At one end of a robot's tool traverse, a worm gear motor must be held behind a hollow aluminium beam so that its belt pulley turns just beyond the beam's end (20 a year, outdoors). From the pulley's axis, the beam ends 30 mm inboard, is 30 mm high about the same level, and has M5 threads in its back face at 39 and 73 mm; the motor has a 20 mm boss and four M5 threads at 22 mm each way, and a 5 mm limit switch with 0.5 pitch belongs 74 mm inboard and 32 mm below. A frame rail passes overhead, 27 mm above the axis, from 42 to 62 mm inboard. The belt pulls inboard with up to 440 N, 25 mm in front of the beam's back face.

A flat plate on the beam's back face puts motor, pulley and switch in their places with no bend. The belt's offset decides its thickness. To the middle of an 8 mm plate the lever is 29 mm, so 440 N makes 12.8 N·m. At the inboard motor screws the two countersinks leave about 48 mm of the plate's 71 mm height, which gives 25 MPa. 6061-T6 carries that easily, and 8 mm also gives the fine switch thread its length.

The outline is stepped. Round the motor the plate rises 31 mm above the axis, to hold the upper screws; inboard it stops at 23 mm and passes 4 mm under the rail. The motor's screws are countersunk on the pulley's side, so nothing stands in the pulley's way.

It is laser-cut, drilled in a jig, tumbled and anodised.

The part in build123d (millimetres):

```python
"""Motor plate.

The pulley's axis stands at x = 625, z = 770; inboard is toward smaller x, and z points up.
y runs from the beam's back face (0) to the motor's face (8).
With side = -1 the same code makes the idler's plate for the beam's other end.
"""

import math
from collections import namedtuple
from build123d import *

WORM_HOLES = 22
WORM_BOSS = 20
BELT_PITCH = 5
BELT_BACK = 1.168
SLOT_W = 6
PLATE_T = 8
BEAM_Z = 770
TRAVERSE_TEETH, PULLEY_X = 30, 625
TRAVERSE_R = TRAVERSE_TEETH * BELT_PITCH / (2 * math.pi)
END_SCREW_X, END_PLATE_X, END_PLATE_Z, MOTOR_EAR = (552, 586), (536, 656), (730, 793), (594, 801)
ARM_H = 14
ARM_Z = BEAM_Z - TRAVERSE_R - BELT_BACK - ARM_H / 2
SWITCH_D = 5
SWITCH_X = 551
PITCH = {2.5: 0.45, 3: 0.5, 4: 0.7, 5: 0.8, 6: 1, 8: 1.25}
CORE = {2.5: 2.05, 3: 2.5, 4: 3.3, 5: 4.2, 6: 5, 8: 6.8}
CLEAR = {2.5: 2.9, 3: 3.4, 4: 4.5, 5: 5.5, 6: 6.6}
SINK = 2.24  # an ISO 10642 head, in thread diameters
POINT = 0.3  # a 118 degree drill's point, in diameters
Y = (0, 1, 0)
SIDES = (-1, 1)
UP = (Align.CENTER, Align.CENTER, Align.MIN)
Hole = namedtuple("Hole", "at along d depth tap sink blind pitch", defaults=(0, 0, 0, 0, False, 0))


def clear(at, along, size, depth, sunk=False):
    return Hole(at, along, CLEAR[size], depth, sink=round(SINK * size + 0.1, 1) * sunk)


def tapped(at, along, size, depth, blind=False, pitch=0):
    return Hole(at, along, size - pitch if pitch else CORE[size], depth, size, 0, blind, pitch)


def square(a, b=None):
    return [(i * a, j * (b or a)) for i in SIDES for j in SIDES]


END_MOTOR_HOLES = [clear((PULLEY_X + x, 0, BEAM_Z + z), Y, 5, PLATE_T, sunk=True) for x, z in square(WORM_HOLES)]
END_PLATE_HOLES = {s: [tapped((s * SWITCH_X, 0, ARM_Z), Y, SWITCH_D, PLATE_T, pitch=0.5)] for s in SIDES}
END_PLATE_HOLES[1] += END_MOTOR_HOLES + [clear((x, 0, BEAM_Z), Y, 5, PLATE_T) for x in END_SCREW_X]
END_PLATE_HOLES[-1] += [tapped((-PULLEY_X, 0, BEAM_Z), Y, 8, PLATE_T)]


def drill(holes):
    """Drills, taps and countersinks the piece that is being built."""
    for h in holes:
        with Locations(Plane(h.at, z_dir=h.along)):
            with Locations((0, 0, -1)):
                Cylinder((h.tap or h.d) / 2, h.depth + 1, align=UP, mode=Mode.SUBTRACT)
            if h.blind:
                Cylinder(h.d / 2, h.depth + 3 * PITCH[h.tap], align=UP, mode=Mode.SUBTRACT)
                with Locations((0, 0, h.depth + 3 * PITCH[h.tap])):
                    Cone(h.d / 2, 0, POINT * h.d, align=UP, mode=Mode.SUBTRACT)
            if h.sink:
                Cone(h.sink / 2, 0, h.sink / 2, align=UP, mode=Mode.SUBTRACT)


side = 1

(inner, outer), (low, high) = END_PLATE_X, END_PLATE_Z
top = [(outer, MOTOR_EAR[1]), MOTOR_EAR, (MOTOR_EAR[0], high)] if side > 0 else [(outer, high)]
with BuildPart() as part:
    with BuildSketch(Plane.XZ) as outline:
        Polygon(*[(side * x, z) for x, z in [(inner, low), (outer, low), *top, (inner, high)][::side]], align=None)
        fillet(outline.vertices(), 3)
        if side > 0:
            with Locations((PULLEY_X, BEAM_Z)):
                Circle(WORM_BOSS / 2 + 0.25, mode=Mode.SUBTRACT)
        else:
            with Locations(*[(-x, BEAM_Z) for x in END_SCREW_X]):  # slots, to tension the belt
                SlotOverall(14, SLOT_W, mode=Mode.SUBTRACT)
    extrude(amount=PLATE_T, dir=Y)
    drill(END_PLATE_HOLES[side])

result = part.part
```
